- Insulates the live underside and left side of a power supply's board from its earthed steel case.
- Datum: the case's outer front lower left corner; x right, y back, z up. Floor inside at z 1, left wall inside at x 1, bend radius 0.8.
- Mains and 400 V parts: y 30 to 200. Solder ends come down to z 6.8; a capacitor stands 2.5 mm from the left wall.
- Posts 6 mm across rise from the floor at (37, 64.5), (66.3, 146) and (7.3, 125); another at (13.2, 251).
- Keep clear of: the fan, x over 31.8 up to y 57.9; an earth lug up to y 26; a latch spring on the left wall up to y 67.5; screw collars along the top of that wall, down to z 36.9; the right wall's bend from x 70.7.
- Warm air, drawn forward along the left wall by the fan, nearly still under the board; no load. 100,000 a year.

With 2.5 mm between capacitor and steel, air alone is a thin safeguard, while thick plastic would take room. A self-adhesive polyester film, 0.25 mm thick, does the job. It is die-cut flat and folded once, along the left edge of the floor.

The main area runs from y = 70 to 245, well past the live parts and short of the rear post. Its flap climbs the left wall to z = 36, just under the screw collars, and starts behind the latch spring.

In front, the film continues on the floor only. It covers the full width from y = 58.4, behind the fan, and a strip from x = 4 to 31 beside the fan, starting at y = 28 to clear the earth lug. Three 6.6 mm holes fit over the posts with 0.3 mm all round.

The part in OpenSCAD (millimetres):

```openscad
// Lower liner.

$fn = 96;

W = 73.5;
H = 40;
T = 1;    // sheet
R = 0.8;  // its inside bend radius
BEND = T + R;
SEAM_END = 70;
FAN = 40;
FAN_X = 52;
WINDOWS = [[0, 6], [20.5, 34.3], [50.5, 57.9]];
ARM = [7, 31, 30];
BOARD_SCREWS = [[37, 64.5], [66.3, 146], [13.2, 251]];
STANDOFF_D = 6;
BOARD_REST = [7.3, 125];
FILM = 0.25;
LINER_END = 245;

edge = W - T - BEND;
top = T + FILM;
eps = 0.01;

// Points of an arc about c, from angle a to angle b
function arc(c, r, a, b, n = $fn / 4) =
    [for (i = [0:n]) let (t = a + (b - a) * i / n) c + r * [cos(t), sin(t)]];

// A strip of film, bent up along the side wall
module liner() {
    translate([0, LINER_END, 0])
        rotate([90, 0, 0])
            linear_extrude(LINER_END - SEAM_END)
                polygon(concat(
                    [[T, H - 4]],
                    arc([BEND, BEND], R, 180, 270),
                    [[edge, T], [edge, top]],
                    arc([BEND, BEND], BEND - top, 270, 180),
                    [[top, H - 4]]
                ));
}

// Flat front end, stepped around the fan
fan_side = FAN_X - FAN / 2 - 1;
window_side = WINDOWS[len(WINDOWS) - 1][1] + 0.5;

module front() {
    translate([0, 0, T])
        linear_extrude(FILM)
            polygon([
                [4, ARM[2] - 2],
                [fan_side, ARM[2] - 2],
                [fan_side, window_side],
                [edge, window_side],
                [edge, SEAM_END + eps],
                [4, SEAM_END + eps]
            ]);
}

difference() {
    union() {
        liner();
        front();
    }

    // Clearance holes for the standoffs
    for (p = [BOARD_SCREWS[0], BOARD_SCREWS[1], BOARD_REST])
        translate([p[0], p[1], T - eps])
            cylinder(d = STANDOFF_D + 0.6, h = BEND - T + eps);
}
```
